This handle draws a drive tray into its bay against a 25 N plug, and pushes it out again. All sizes are from its pin's axis, handle shut and upright.

- Pin: 2 mm, between cheeks 8.8 apart, whose front is 2.7 ahead. The wall behind is 3.5 back. It ends 1.4 above the axis and slopes down to the rear, which leaves room for the opened hub; a notch 5.6 wide, reaching 8.5 back, lets the lug swing.
- Bay: a fixed bar 2 mm wide, its top 5.5 to 6 below the axis, its rear edge level with the axis when the tray is home; a 4.5 mm slot behind it. Travel wanted: 3 mm or more each way.
- Opening: 54 degrees, stopped by the cheeks on a plane 2.8 ahead, 2.6 to 4.2 below.
- Latch: a hook drops in front of the tip, 49 to 51 up, between arms 8.6 apart. The tip must lift it in shutting.
- A spring, 4.8 across and 4.1 long, sits round the pin.

The hand may need 15 N, and will at times push or pull with 40 N. Room ahead of the cheeks: 15 wide, 50 up. V-0; 300,000 a year.

A hand force of 40 N about 46 mm up becomes roughly 240 N on the bar as the lug first meets it, 320 N as the handle shuts, and 280 N in pulling, so the material must be stiff and strong: PBT with 30 % glass, V0, injection-moulded.

- The lug behind the bar draws the tray in. It is 5 mm wide and 3.35 thick at its root: 240 x 3.5 / 9.35 = 90 MPa in plain bending where it first meets the bar, and 320 x 1.55 / 9.35 = 53 MPa near shut. Its working face runs into the hub with a 2 mm radius to keep the peak down.
- A tooth ahead of the bar, 8 mm wide, pushes the tray out by 4.9 mm over the 54 degrees.
- The beam is 7.2 mm wide and cored from behind by a 4.4 mm channel, which saves a thick section and houses the spring.
- The face plate is 14.8 mm wide at the pin, where it covers the cheeks, and again at the grip. Its heel is the opening stop.
- The catch is ramped to lift the hook, and bevelled to find its way between the arms.
- The 2.2 mm bore turns freely.

The part in CadQuery (millimetres):

```python
"""Lever."""

from math import atan2, cos, radians, sin, tan

import cadquery as cq

DRAFT, INSIDE_R = 0.6, 0.4
BEZEL_W = 14.8
PIN_BORE = 2.2
FACE_Y, PLATE_Y, BEAM_Y, LEVER_TIP = -4.7, -2.8, 1.1, 49.6
BEAM_W, CHANNEL_W, CHANNEL_Z, TIP_W, EAR_Z, NICK = 7.2, 4.4, (-2.7, 41), 14.4, (43.6, 46.4), 1
HUB_W, HUB_R, HUB_Z, SHOULDER_Z = 8.4, 3.2, (-4.2, 3.6), 5.8
HEEL, HEEL_R = [(FACE_Y, -2.6), (-5.8, -7.1), (PLATE_Y, HUB_Z[0])], 0.3
SCOOP = [(BEAM_Y, 31.4), (-0.7, 36.8), (-1.5, 42.6)]
CATCH_RIB, CATCH_LEAD, CATCH_SKIN = 1.6, 1, 0.6  # its back edges are bevelled, to find their way between the arms beside the hook
CATCH = [(0.9, 46), (2.9, 48), (0.1, 50.4), (-0.2, 50.4), (-0.95, 48.8), (PLATE_Y, 46.4)]
TOOTH = [(-3.2, HUB_Z[0]), (-3.65, -6.35), (-5.3, -6.35), (FACE_Y, HUB_Z[0])]
LUG_W, LUG, LUG_R = 5, [(-0.15, HUB_Z[0]), (0.1, -8.7), (1.8, -8.7), (HUB_R, -4.8)], 0.6
LUG_ROOT_R = 2  # the lug's working face runs into the hub in a wide curve
TOOTH_W, TOOTH_ROOT_R, KNUCKLE_R = 8, 1.3, 3  # the tooth spans both ribs of the hub; it and the beam run into the hub in curves


def front(y, z=0):
    """A plane across the lever at depth y, facing forward, out of the bay."""
    return cq.Workplane("XZ", origin=(0, y, z))


def band(y, width, low, high, radius):
    """A rounded rectangle from low to high at depth y, centred on x."""
    sketch = cq.Sketch().rect(width, high - low).vertices().fillet(radius)
    return front(y, (low + high) / 2).placeSketch(sketch)


def both_sides(half):
    """An outline from its right half."""
    return [*half, *[(-x, y) for x, y in reversed(half)]]


def corner(point):
    """The edge across the lever through a point of its side view."""
    return cq.selectors.NearestToPointSelector((0, *point))


def silhouette(inset):
    """The outline of lug, hub and beam from the front, drawn in by inset."""
    slope = atan2((HUB_W - BEAM_W) / 2, SHOULDER_Z - HUB_Z[1])
    drop = inset * tan(slope / 2)
    lug, hub, beam = LUG_W / 2 - inset, HUB_W / 2 - inset, BEAM_W / 2 - inset
    return both_sides([
        (lug, LUG[1][1] - 1 + inset),
        (lug, HUB_Z[0] + inset),
        (hub, HUB_Z[0] + inset),
        (hub, HUB_Z[1] - drop),
        (beam, SHOULDER_Z - drop),
        (beam, LEVER_TIP + 2 - inset),
    ])


plate, wide = PLATE_Y - FACE_Y, BEZEL_W / 2

# Hub, lug, beam and catch, seen from the side, then drafted from the plate
knuckle = [(HUB_R * cos(radians(a)), HUB_R * sin(radians(a))) for a in (27.5, 55)]
lever = (
    cq.Workplane("YZ")
    .moveTo(HUB_R, 0)
    .threePointArc(*knuckle)
    .lineTo(BEAM_Y, HUB_Z[1])
    .lineTo(*SCOOP[0])
    .threePointArc(SCOOP[1], SCOOP[2])
    .polyline([*CATCH, (PLATE_Y, HUB_Z[0]), *LUG], includeCurrent=True)
    .close()
    .extrude(wide, both=True)
)
lever = lever.edges("|X and <Z").fillet(LUG_R)
lever = lever.edges("|X").edges(corner(LUG[0])).fillet(LUG_ROOT_R)
lever = lever.edges("|X").edges(corner((BEAM_Y, HUB_Z[1]))).fillet(KNUCKLE_R)
drafted = (
    front(PLATE_Y)
    .polyline(silhouette(0))
    .close()
    .workplane(offset=-7)
    .polyline(silhouette(7 * tan(radians(DRAFT))))
    .close()
    .loft(ruled=True)
)
lever = lever.intersect(drafted)

# Channel that takes the torsion spring, the coring between the catch's two ramps, and their bevels
lever = lever.cut(band(HUB_R, CHANNEL_W, *CHANNEL_Z, INSIDE_R).extrude(HUB_R - FACE_Y, taper=DRAFT))
lever = lever.cut(
    band(CATCH_SKIN, BEAM_W - 2 * CATCH_RIB, CATCH[1][1] + 0.2, LEVER_TIP + 2, INSIDE_R).extrude(-3)
)
for side in (1, -1):
    bevel = (
        cq.Workplane("XY", origin=(0, 0, SCOOP[2][1]))
        .polyline([
            (side * BEAM_W / 2, CATCH[1][0] - 1.5 * CATCH_LEAD),
            (side * BEAM_W / 2, CATCH[1][0]),
            (side * (BEAM_W / 2 - CATCH_LEAD), CATCH[1][0]),
        ])
        .close()
        .extrude(10)
    )
    lever = lever.cut(bevel)

# Face plate with the heel, and the grip at its tip
face_plate = (
    cq.Workplane("YZ")
    .polyline([*HEEL, (PLATE_Y, LEVER_TIP), (FACE_Y, LEVER_TIP)])
    .close()
    .extrude(wide, both=True)
)
face_plate = face_plate.edges("|X and >Z").fillet(plate * 0.4)
face_plate = face_plate.edges("|X and <Z").fillet(HEEL_R)
grip = (
    front(0)
    .polyline(both_sides([
        (wide, HEEL[1][1] - 1),
        (wide, HUB_Z[1]),
        (BEAM_W / 2, SHOULDER_Z),
        (BEAM_W / 2, SCOOP[2][1]),
        (wide, EAR_Z[0]),
        (wide, EAR_Z[1]),
        (TIP_W / 2 - NICK, EAR_Z[1]),
        (TIP_W / 2 - NICK, EAR_Z[1] + NICK),
        (TIP_W / 2, EAR_Z[1] + NICK),
        (TIP_W / 2, LEVER_TIP + 1),
    ]))
    .close()
    .extrude(7)
    .edges("|Y")
    .fillet(INSIDE_R)
)
lever = lever.union(face_plate.intersect(grip))

# Tooth behind the heel, which meets the bay's bar squarely
tooth = (
    cq.Workplane("YZ")
    .polyline([*TOOTH[::-1], (TOOTH[0][0] + TOOTH_ROOT_R, HUB_Z[0]), (PLATE_Y, CHANNEL_Z[0])])
    .close()
    .extrude(TOOTH_W / 2, both=True)
)
tooth = tooth.edges("|X").edges(corner(TOOTH[0])).fillet(TOOTH_ROOT_R)
tooth = tooth.edges("|X").edges(corner(TOOTH[1])).fillet(LUG_R)
lever = lever.union(tooth)

lever = lever.cut(cq.Workplane("YZ").circle(PIN_BORE / 2).extrude(wide, both=True))

result = lever
```
